Design the upper shell of a small inspection drone: it keeps drizzle off the electronics on the upper deck. Heights are above the deck; x runs aft from the satellite antenna's axis.

- Six M2 standoffs, 7 mm high, at x = -41.5, 15.5 and 97.8, 35.5 mm to each side.
- Two M2 standoffs, 15 mm high, at x = 129.5, 23 mm to each side.
- Two M2 holes in the deck itself, at x = -119.4, 18 mm to each side.
- A 30 mm square fan, centred at x = 60.5, reaches 27.3 mm.
- Under the fan, a radio and its duct, 47 mm wide, reach 21.3 mm from x = 43 to 77, and 18.9 mm from there to x = 104.6. Behind them a compass, 26 mm wide, reaches 17.9 mm and ends at x = 122.
- A control board, 48 × 44 mm, centred at x = -71.5, reaches 15 mm with its plugs.
- An antenna dome, 47 mm across, comes up through the roof. Its two ears, 28 mm fore and aft of its axis, have their tops at 16.8 mm and need screw holds.
- Cooling air leaves at the tail through a duct 39.8 mm wide and 5.5 mm high inside.
- Arm hinges, 18 mm ahead of zero and 48 mm out, reach to 1 mm below the deck's top.
- The deck begins at x = -121.5, with 17.7 mm corners. It is 80.8 mm wide as far as x = -37.5, and 74.8 mm from x = -31.5 to its end at x = 136.2.
- Side panels, their outer faces 39.3 mm out, run from x = 4.5 to 128.2 and reach to 0.2 mm below the deck's top.
- 400 a year.

One shell, 261 mm long, has to follow several heights at once, so it is moulded in PC-ABS with walls of about 1.3 mm. Its parting line follows the stepped rim.

The roof stays low except for a hump over the fan, which leaves about 2 mm above it. Flat ledges rest on the six short standoffs. At the tail, the two tall standoffs meet seats in pockets that open aft. The nose has no standoffs, so the cover brings its own 4.8 mm bosses down to the deck.

The dome comes through a 47.5 mm opening, which leaves a gap for sealant. Two bosses inside hold its ears with 1.7 mm pilot holes for tapping screws.

The skirt hangs 5 mm below the deck's top round the nose and steps up over the hinges. Three vents, about 11 mm wide, let the duct's air out at the tail.

The part in FreeCAD (millimetres):

```python
"""Top cover. The deck's top lies at z = 115.5, and the antenna's axis at x = -54.5."""

import FreeCAD as App
import Part
from FreeCAD import Vector
from math import radians, sin, tan

CLEAR = {1.6: 1.8, 2: 2.2, 2.5: 2.7, 3: 3.2}  # ISO 273, fine, but medium for M1.6
PILOT_D = 1.7
DECK_T = 2
UPPER_Z = 113.5
UPPER_TOP = UPPER_Z + DECK_T
SIDE_Y = 39.3
WALL = 1.3
LEDGE_Z, ROOF_Z, SHELF_Z, NOSE_LEDGE_Z = 123.8, 139.5, 133, 118.7
NOSE_PLANS = [(110.5, -177.8, -60, 42.3, 19, 6), (121.5, -177.5, -60.3, 42, 18.7, 6), (ROOF_Z, -149.5, -44.3, 25.5, 12, 6)]
BAND_PLANS = [(UPPER_TOP - 0.5, -70, 83.2, SIDE_Y + 0.1, 2, 2.5), (LEDGE_Z, -70, 83, SIDE_Y - 0.15, 2, 2.5)]
BAND_FLARE, BAND_FLARE_XS = 1.1, (54, 64)  # the band steps out on each side between these x, and stays so to the tail
TAIL_SEAT_Z, TAIL_POCKET_W = 131.8, 5.4  # the shelf's screws lie in pockets that open aft
SPINE_YS, SPINE_XS = (33.2, 25.5), (-70, 61.5, 73, 79.5)  # half widths at ledge and roof; front, end of the roof, start and end of the shelf
HUMP_PLANS = [(130, -28, 73.5, 25.2, 10.5, 6), (138.7, -26, 66.5, 24.8, 10, 7), (146.5, -21.5, 60, 18.8, 8, 9)]
KNEE_R, ROOF_R, EDGE_R, BLEND_R = 5, 2.6, 1.2, 0.6
NOSE_RECESS_PLANS = [(NOSE_LEDGE_Z, -190, -171.6, 23.5, 2, 2), (134, -190, -164, 25.8, 2, 5)]
GROOVE_Y, GROOVE_LEAN, GROOVE_RISE = 32.8, 12, 0.2
HINGE_NOTCH = (-91, 114.7)  # x, z where the skirt steps up over the front hinges
RIM_SLOT = (-50, 117)  # x, z of the end of the slot in the rim behind them
ROOF_PANELS = [(ROOF_Z, -115.5, 14.2, 29, 6.2), (ROOF_Z, -115.5, -14.2, 29, 6.2), (ROOF_Z, -116.5, 0, 17.5, 8),
               (146.5, 16, 13.5, 49, 4.2), (146.5, 16, -13.5, 49, 4.2), (146.5, 31, 0, 35.5, 8)]
ROOF_PANEL_DEEP = 0.4
LEDGE_SCREWS = [(x, s * 35.5) for x in (-96, -39, 43.3) for s in (-1, 1)]
NOSE_SCREWS = [(-173.9, s * 18) for s in (-1, 1)]
TAIL_SCREWS = [(75, s * 23) for s in (-1, 1)]
DOME_X = -54.5
DOME_FOOT_D = 47
DOME_EAR_Z = 131
DOME_EAR_X = 28
DOME_EAR_T = 1.3
VENT_YS, VENT_W, VENT_TOP = (-14, 0, 14), 11, 120.5  # the radio's cooling air leaves at the tail
SIDES = (-1, 1)  # left, right
# the u and v directions of each plane
XY = (Vector(1, 0, 0), Vector(0, 1, 0))
XZ = (Vector(1, 0, 0), Vector(0, 0, 1))
YZ = (Vector(0, 1, 0), Vector(0, 0, 1))


def outline(corners, offset=0, plane=XY):
    """A closed wire through corners (u, v) or (u, v, radius), offset along the normal of its plane."""
    u, v = plane
    points = [u * c[0] + v * c[1] + u.cross(v) * offset for c in corners]
    turns = []
    for i, corner in enumerate(corners):
        p = points[i]
        if len(corner) < 3:
            turns.append([p])
            continue
        radius = corner[2]
        back = (points[i - 1] - p).normalize()
        ahead = (points[(i + 1) % len(points)] - p).normalize()
        inward = (back + ahead).normalize()
        half = back.getAngle(ahead) / 2
        reach = radius / tan(half)
        turns.append([p + back * reach, p + inward * (radius / sin(half) - radius), p + ahead * reach])
    edges = []
    for i, turn in enumerate(turns):
        if len(turn) == 3:
            edges.append(Part.Arc(*turn).toShape())
        edges.append(Part.LineSegment(turn[-1], turns[(i + 1) % len(turns)][0]).toShape())
    return Part.Wire(edges)


def symmetric(*half):
    """The corners of an outline that is symmetric about its u axis, from those on the +v side."""
    return [*half, *[(c[0], -c[1], *c[2:]) for c in reversed(half)]]


def both_sides(*half):
    """The same about its v axis."""
    return [*half, *[(-c[0], *c[1:]) for c in reversed(half)]]


def rectangle(u0, u1, v0, v1, radius):
    return [(u, v, radius) for u, v in ((u0, v0), (u1, v0), (u1, v1), (u0, v1))]


def prism(corners, z0, z1, plane=XY):
    """Extrudes an outline from z0 to z1 along the normal of its plane."""
    normal = plane[0].cross(plane[1])
    return Part.Face(outline(corners, z0, plane)).extrude(normal * (z1 - z0))


def discs(points, d, z0, z1):
    return [Part.makeCylinder(d / 2, z1 - z0, Vector(x, y, z0)) for x, y in points]


def boss(d, z0, z1, x, y, draft=1):
    """A drafted boss that hangs from z0, d across there and narrower at z1."""
    height = z0 - z1
    return Part.makeCone(d / 2, d / 2 - height * tan(radians(draft)), height, Vector(x, y, z0), Vector(0, 0, -1))


def edges_at(shape, z):
    """The edges centred at a height."""
    return [e for e in shape.Edges if abs(e.CenterOfMass.z - z) < 1e-3]


def new_edges(shape, *parents):
    """The edges where the faces of the parents meet: those that lie on no edge of a parent."""
    old = Part.makeCompound([e for parent in parents for e in parent.Edges])
    edges = []
    for e in shape.Edges:
        middle = e.valueAt((e.FirstParameter + e.LastParameter) / 2)
        if old.distToShape(Part.Vertex(middle))[0] > 1e-3:
            edges.append(e)
    return edges


def tier(plans, insets, drop=0, edge=0):
    """A body with flat flanks and round corners between plans; insets and drop give the room inside a wall."""
    body = Part.makeLoft([outline(symmetric((x0 + k, half - k, max(r0 - k, 0.6)), (x1 - k, half - k, max(r1 - k, 0.6))), z - drop)
                          for (z, x0, x1, half, r0, r1), k in zip(plans, insets)], True, True)
    if edge > 0:
        body = body.makeFillet(edge, edges_at(body, plans[-1][0] - drop))
    return body


DOME_POINTS = [(DOME_X + s * DOME_EAR_X, 0) for s in SIDES]


def nose_body(wall):
    """The nose: an upright skirt and a slope, ending aft in two faces that turn inward at 45 degrees."""
    plans = []
    for (z, x0, x1, half, r0, r1), k in zip(NOSE_PLANS, (wall, 0.85 * wall, 0.45 * wall)):
        corners = symmetric((x0 + k, half - k, r0 - k), (x1 - k, half - k, r1), (x1 - k + half - 15, 15 - k, 3))
        plans.append(outline(corners, z - wall + wall * 0.6 * (len(plans) == 1)))
    nose = Part.makeLoft(plans, True, True)
    if not wall:
        nose = nose.makeFillet(KNEE_R, edges_at(nose, NOSE_PLANS[1][0]))
        nose = nose.makeFillet(ROOF_R, edges_at(nose, ROOF_Z))
    for s in SIDES:
        y, z = GROOVE_Y - wall, LEDGE_Z + (-wall if wall else GROOVE_RISE)
        groove = prism([(s * y, z, BLEND_R + wall), (s * 50, z), (s * 50, z + 20), (s * (y - 20 * tan(radians(GROOVE_LEAN))), z + 20)], -190, 0, YZ)
        whole = nose
        nose = whole.cut(groove)
        if not wall:
            nose = nose.makeFillet(EDGE_R, new_edges(nose, whole, groove))
    recess = tier(NOSE_RECESS_PLANS, (-wall, -wall), wall)
    whole = nose
    nose = whole.cut(recess)
    if not wall:
        nose = nose.makeFillet(EDGE_R, [e for e in new_edges(nose, whole, recess) if e.CenterOfMass.z > NOSE_LEDGE_Z + 0.01])
    return nose


def spine_body(wall):
    """The back of the fuselage: sloping flanks, and a roof that falls to a shelf at the tail."""
    (foot, top), (front, crest, shelf, tail), low, high = SPINE_YS, SPINE_XS, LEDGE_Z - 3, ROOF_Z + 1
    lean = (foot - top) / (ROOF_Z - LEDGE_Z)
    flank = [(foot - 1.1 * wall - lean * (z - LEDGE_Z), z) for z in (low, high)]
    spine = prism([(front + wall, low), (tail + 1.8 - wall, low), (tail - wall, SHELF_Z - wall, 2.4 - wall), (shelf - wall / 3, SHELF_Z - wall, 3 + wall),
                   (crest - wall / 3, ROOF_Z - wall, 12 - wall), (front + wall, ROOF_Z - wall)], -40, 40, XZ)
    spine = spine.common(prism(both_sides(*flank), front - 1, tail + 3, YZ))
    if not wall:
        centres = [(e, e.CenterOfMass) for e in spine.Edges]
        spine = spine.makeFillet(1.8, [e for e, c in centres if c.z > low + 1 and c.x > front + 1 and abs(c.y) > 1])
    return spine


def band_body(wall):
    """The band along the top of the side panels, with its ledge."""
    start, end = BAND_FLARE_XS
    band = Part.makeLoft([outline(symmetric((x0 + wall, half - wall, r0 - wall), (start, half - wall), (end, half + BAND_FLARE - wall),
                                            (x1 - wall, half + BAND_FLARE - wall, r1 - wall)), z - wall)
                          for z, x0, x1, half, r0, r1 in BAND_PLANS], True, True)
    if not wall:
        band = band.makeFillet(EDGE_R, edges_at(band, LEDGE_Z))
    return band


def cover_bodies(wall=0):
    """The four solids of the top cover, or with a wall the rooms inside them."""
    return [nose_body(wall), band_body(wall), spine_body(wall), tier(HUMP_PLANS, (wall, 0.8 * wall, 0.5 * wall), wall, ROOF_R * (not wall))]


def cover_rim():
    """What lies under the rim, seen from the side: it steps up over the front hinges, and again to the side panels."""
    (x, z), (low, front, rear, *_) = HINGE_NOTCH, NOSE_PLANS[0]
    end, slot = RIM_SLOT
    corners = [(front - 1, low), (x - (z - low), low), (x, z), (rear - 2, z), (rear - 2 + slot - z, slot), (end, slot), (end + slot - UPPER_TOP, UPPER_TOP),
               (BAND_PLANS[0][2] + 1, UPPER_TOP)]
    return [*corners, (corners[-1][0], low - 30), (corners[0][0], low - 30)]


def vent(y):
    half = VENT_W / 2
    return [(y - half - 0.4, UPPER_TOP - 1), (y + half + 0.4, UPPER_TOP - 1), (y + half, VENT_TOP, 1.5), (y - half, VENT_TOP, 1.5)]


def tail_pocket(x, y, more=0):
    half = TAIL_POCKET_W / 2 + more
    return [(x - half, y - half, half - 0.1), (x + 10, y - half), (x + 10, y + half), (x - half, y + half, half - 0.1)]


def tail_pocket_floor(x, y):
    return prism(tail_pocket(x, y, WALL), TAIL_SEAT_Z - WALL, ROOF_Z).common(spine_body(WALL / 2))


nose, band, spine, hump = cover_bodies()
cover = nose.fuse([band, spine]).removeSplitter()
centres = [(e, e.CenterOfMass) for e in cover.Edges]
cover = cover.makeFillet(BLEND_R, [e for e, c in centres if abs(abs(c.y) - SPINE_YS[0]) < 0.01 and abs(c.z - LEDGE_Z) < 0.01 and c.x > 0])
body = cover
cover = body.fuse(hump)
cover = cover.makeFillet(BLEND_R, [e for e in new_edges(cover, body, hump) if e.CenterOfMass.x < SPINE_XS[1] / 2])
for room in cover_bodies(WALL):
    cover = cover.cut(room)
cover = cover.removeSplitter()
cover = cover.cut(prism(cover_rim(), -50, 50, XZ))
for y in VENT_YS:
    cover = cover.cut(prism(vent(y), BAND_PLANS[0][2] - 3, BAND_PLANS[0][2] + 1, YZ))
for z, x, y, length, width in ROOF_PANELS:
    k = ROOF_PANEL_DEEP * tan(radians(30))
    u, v = length / 2, width / 2
    cover = cover.cut(Part.makeLoft([outline(rectangle(x - u, x + u, y - v, y + v, 1.2), z),
                                     outline(rectangle(x - u + k, x + u - k, y - v + k, y + v - k, 1.2 - k), z - ROOF_PANEL_DEEP)], True, True))
for x, y in TAIL_SCREWS:
    cover = cover.fuse(tail_pocket_floor(x, y))
    cover = cover.cut(prism(tail_pocket(x, y), TAIL_SEAT_Z, ROOF_Z))
cover = cover.fuse(discs(NOSE_SCREWS, 4.8, UPPER_TOP, NOSE_LEDGE_Z - 0.5))
ear_top = DOME_EAR_Z + DOME_EAR_T
cover = cover.fuse([boss(4.6, ROOF_Z - 0.6, ear_top, x, y) for x, y in DOME_POINTS])  # bosses for the dome
cover = cover.cut(discs(DOME_POINTS, PILOT_D, ear_top, ear_top + 5.6))
cover = cover.cut(discs([(DOME_X, 0)], DOME_FOOT_D + 0.5, ROOF_Z - 5, ROOF_Z + 1))
cover = cover.cut(discs(LEDGE_SCREWS[:2], 4.1, LEDGE_Z, LEDGE_Z + GROOVE_RISE))
for points, z in ((LEDGE_SCREWS, LEDGE_Z), (NOSE_SCREWS, NOSE_LEDGE_Z), (TAIL_SCREWS, TAIL_SEAT_Z)):
    cover = cover.cut(discs(points, CLEAR[2], z - 4, z))

result = cover
Part.show(result)
```
